The forearm of a research prosthesis needs one carrier for its electronics, two a year. Datum: elbow axis, x toward the hand, z up from the forearm's axis.

- It rests on four shell pillars, tops at z −16, at x 62 and 112, y ±24.2. Side screws enter through the shell at x 155, z −13, where its seats are at y ±24.5.
- It must clear the inside of the forearm's shell by 0.3 mm. The shell's wall is 2.4 mm thick, and FOREARM in the program gives its outside.
- A battery 68 x 37 x 19 mm, centred at x 91, is pressed up against its underside.
- Motor controller: underside at z −11, holes 42 x 36 mm apart, centred at x 82.
- Power board: same height, holes 32 x 36 mm apart, centred at x 127. Its battery leads go down.
- Computer: underside at z 6.4, holes at x 83.5 and 141.5, y ±24.5.
- Two 9 mm shell posts pass at x 153, y ±13.
- Three leads from the moving elbow, two of 1.8 mm and one of 2.2 mm, must be held near x 53, z −5, between y −6 and −20.
- Boards come off for repair.

Everything here stands on one flat plate, so it prints lying flat from ABS filament, without support under the plate. The plate is 2 mm thick, and its smooth underside is the battery's roof.

Posts of 5.2 mm lift the two lower boards 3 mm above the plate, and four tall ones carry the computer over them. All have 1.7 mm pilot holes for 2.2 mm tapping screws, so the boards come off without moving the tray, the computer first.

The lower boards' eight pilot holes run right through the plate, and six of them open over the battery's edges, where its leads run too. Through a 1.6 mm board a 6.5 mm screw ends only 0.1 mm inside the underside, and such a screw may be 0.8 mm longer, so by itself its tip could stand out 0.7 mm toward the battery. A nylon washer 1 mm thick therefore goes under each of these eight heads, also after a repair. It keeps even the longest tip 0.3 mm inside, and a screw of nominal length still reaches 3.9 mm into its post.

Two lugs at x 155 take the side screws. With the four floor screws they hold the plate at both ends. Holes of 9.6 mm clear the shell's posts.

At the elbow end a comb holds the three leads. Each mouth is 0.7 of its lead's diameter, so a lead is pushed in from above and stays. Bores just as wide as the leads wouldn't squeeze them, and the elbow's movement could still slide a lead and pull at its terminal. So each bore is 0.3 mm narrower than its lead: 1.5 mm for two and 1.9 mm for the third.

Two windows open the plate under the boards; the battery's leads drop through the one below the power board.

The model, in CadQuery:

```python
"""Tray."""

import math
import cadquery as cq

FOREARM = [(15, -35.5, 35.5, -30, 34, (3, 2.7), 0), (57, -36, 36, -30, 34.5, (3, 2.7), 0), (125, -35.5, 35.5, -29, 34.5, (3, 2.6), 0), (150, -33.5, 33.5, -27, 32, (2.7, 2.3), 0),
           (176, -29.5, 29.5, -26, 29, (2.3, 2.1), 0), (202, -26.5, 26.5, -26, 27, (2, 2), 0), (222, -26, 26, -26, 26, (2, 2), 0), (242, -26, 26, -26, 26, (2, 2), 0)]
WALL = 2.4
LOW_SCREW_X = 155
LOW_SCREW_Z = -13
LOW_LUG = 24.5
POSTS = [(153, -13), (153, 13)]
POST_D = 9
TRAY_Z, TRAY_T, TRAY_EDGE = -16, 2, [(57, 27.2), (143, 27.2), (151, LOW_LUG), (158.5, LOW_LUG), (163, 17)]
TRAY_SCREWS = [(x, y) for x in (62, 112) for y in (-24.2, 24.2)]
PILOT_D = 1.7
BOARD_Z = -11
CONTROLLER_X = 82
CONTROLLER_HOLES = (42, 36)
POWER_X = 127
POWER_HOLES = (32, 36)
MOTOR_WIRE = 1.8
ENCODER_LEAD = 2.2
PI_END = 145
PI_Z = 6.4
PI_HOLES = (58, 49)
PI_EDGE = 3.5
PI_SCREWS = [(PI_END - PI_EDGE - k * PI_HOLES[0], s * PI_HOLES[1] / 2) for k in (0, 1) for s in (-1, 1)]
BOARD_SCREWS = [(x + i * w / 2, j * h / 2) for x, (w, h) in ((CONTROLLER_X, CONTROLLER_HOLES), (POWER_X, POWER_HOLES)) for i in (-1, 1) for j in (-1, 1)]
COMB_X, COMB_Z, COMB_LEADS = (51.5, 54.5), -5, [(-7.5, MOTOR_WIRE), (-12.5, MOTOR_WIRE), (-18, ENCODER_LEAD)]  # grips the elbow's leads
COMB_SQUEEZE = 0.3  # each bore is so much narrower than its lead


def block(xs, ys, zs):
    return cq.Workplane("XY", origin=(min(xs), min(ys), min(zs))).box(abs(xs[1] - xs[0]), abs(ys[1] - ys[0]), abs(zs[1] - zs[0]), centered=False)


def section(x, y0, y1, z0, z1, n, mid):
    """The outline across x: y0 to y1 wide at height mid, z0 to z1 high; n, above and below, is 2 for an ellipse and more for a fuller one."""
    y, half, edges = (y0 + y1) / 2, (y1 - y0) / 2, []
    for high, power in zip((z1 - mid, z0 - mid), n):
        turns = [k * math.pi / 200 for k in range(201)]
        fine = [(y + half * math.copysign(abs(math.cos(t)) ** (2 / power), math.cos(t)), mid + high * abs(math.sin(t)) ** (2 / power) * (0 < k < 200)) for k, t in enumerate(turns)]
        run = [0]
        for a, b in zip(fine, fine[1:]):
            run.append(run[-1] + math.dist(a, b))
        points = [fine[0]]
        for k in range(1, 12):
            s = run[-1] * k / 12
            i = max(j for j, r in enumerate(run) if r <= s)
            points.append([a + (b - a) * (s - run[i]) / (run[i + 1] - run[i]) for a, b in zip(fine[i], fine[i + 1])])
        points.append(fine[-1])
        ways = [cq.Vector(0, 0, way * high).normalized() * (run[-1] / 12) for way in (1, -1)]
        edges.append(cq.Edge.makeSpline([cq.Vector(x, *p) for p in points], tangents=ways, parameters=list(range(13)), scale=False))
    return cq.Wire.assembleEdges(edges)


def trends(rows, steps):
    """How fast each size changes at each row, so that curves through the rows never overshoot them."""
    rates = [[(v - u) / h for u, v in zip(a, b)] for a, b, h in zip(rows, rows[1:], steps)]
    return [rates[0], *([2 * p * q / (p + q) if p * q > 0 else 0 for p, q in zip(a, b)] for a, b in zip(rates, rates[1:])), rates[-1]]


def even(rows, count):
    """Rows at even steps, on curves through the given ones."""
    steps = [math.hypot(b[0] - a[0], max(abs(v - u) for u, v in zip(a[1:5], b[1:5]))) for a, b in zip(rows, rows[1:])]
    slopes, out = trends(rows, steps), []
    for i in range(count):
        s, k = i * sum(steps) / (count - 1), 0
        while k < len(steps) - 1 and s > steps[k]:
            s, k = s - steps[k], k + 1
        t, h = s / steps[k], steps[k]
        out.append([(1 + 2 * t) * (1 - t) ** 2 * a + t * (1 - t) ** 2 * h * p + t * t * (3 - 2 * t) * b + t * t * (t - 1) * h * q for a, b, p, q in zip(rows[k], rows[k + 1], slopes[k], slopes[k + 1])])
    return out


def inset(row, wall):
    return (row[0], row[1] + wall, row[2] - wall, row[3] + wall, row[4] - wall)


def forearm_body(wall=0.0):
    """The forearm's outer body, or what lies a wall's thickness inside it."""
    rows = even([(*inset(r, wall), *r[5], r[6]) for r in FOREARM], 16)
    return cq.Workplane(obj=cq.Solid.makeLoft([section(*r[:5], r[5:7], r[7]) for r in rows]))


top = TRAY_Z + TRAY_T
floor = cq.Workplane("XY", origin=(0, 0, TRAY_Z))

tray = floor.polyline([(x, -y) for x, y in TRAY_EDGE] + TRAY_EDGE[::-1]).close().extrude(TRAY_T)

tray = tray.union(floor.pushPoints(PI_SCREWS).circle(5.2 / 2).extrude(PI_Z - TRAY_Z))
tray = tray.cut(cq.Workplane("XY", origin=(0, 0, PI_Z)).pushPoints(PI_SCREWS).circle(PILOT_D / 2).extrude(-6.5))

# open below: a 1 mm washer under each head keeps the screw's tip off the battery
tray = tray.union(floor.pushPoints(BOARD_SCREWS).circle(5.2 / 2).extrude(BOARD_Z - TRAY_Z))
tray = tray.cut(floor.pushPoints(BOARD_SCREWS).circle(PILOT_D / 2).extrude(BOARD_Z - TRAY_Z))

for s in (-1, 1):
    tray = tray.union(block((LOW_SCREW_X - 3.5, LOW_SCREW_X + 3.5), (s * (LOW_LUG - 5.5), s * LOW_LUG), (TRAY_Z, LOW_SCREW_Z + 3.2)))
    tray = tray.cut(cq.Workplane("XZ", origin=(LOW_SCREW_X, s * LOW_LUG, LOW_SCREW_Z)).circle(PILOT_D / 2).extrude(s * 5.5))

comb = (COMB_LEADS[-1][0] - 3.5, COMB_LEADS[0][0] + 2.8)
tray = tray.union(block((COMB_X[0], TRAY_EDGE[0][0]), comb, (TRAY_Z, top)))
tray = tray.union(block(COMB_X, comb, (TRAY_Z, COMB_Z + 2.6)))
for y, d in COMB_LEADS:  # each lead is pushed down through a narrow mouth
    tray = tray.cut(cq.Workplane("YZ", origin=(COMB_X[0], y, COMB_Z)).circle((d - COMB_SQUEEZE) / 2).extrude(5))
    tray = tray.cut(block(COMB_X, (y - 0.35 * d, y + 0.35 * d), (COMB_Z, 0)))

tray = tray.intersect(forearm_body(WALL + 0.3))

tray = tray.cut(floor.pushPoints(TRAY_SCREWS).circle(1.25).extrude(5, both=True))
tray = tray.cut(floor.pushPoints(POSTS).circle(POST_D / 2 + 0.3).extrude(5, both=True))

# windows; the battery's socket drops through the second on its leads
for x, y, length, width in ((CONTROLLER_X, 0, 24, 20), (POWER_X + 3, -2, 30, 24)):
    window = cq.Workplane("XY", origin=(x, y, TRAY_Z)).rect(length, width).extrude(TRAY_T).edges("|Z").fillet(4)
    tray = tray.cut(window)

result = tray
```
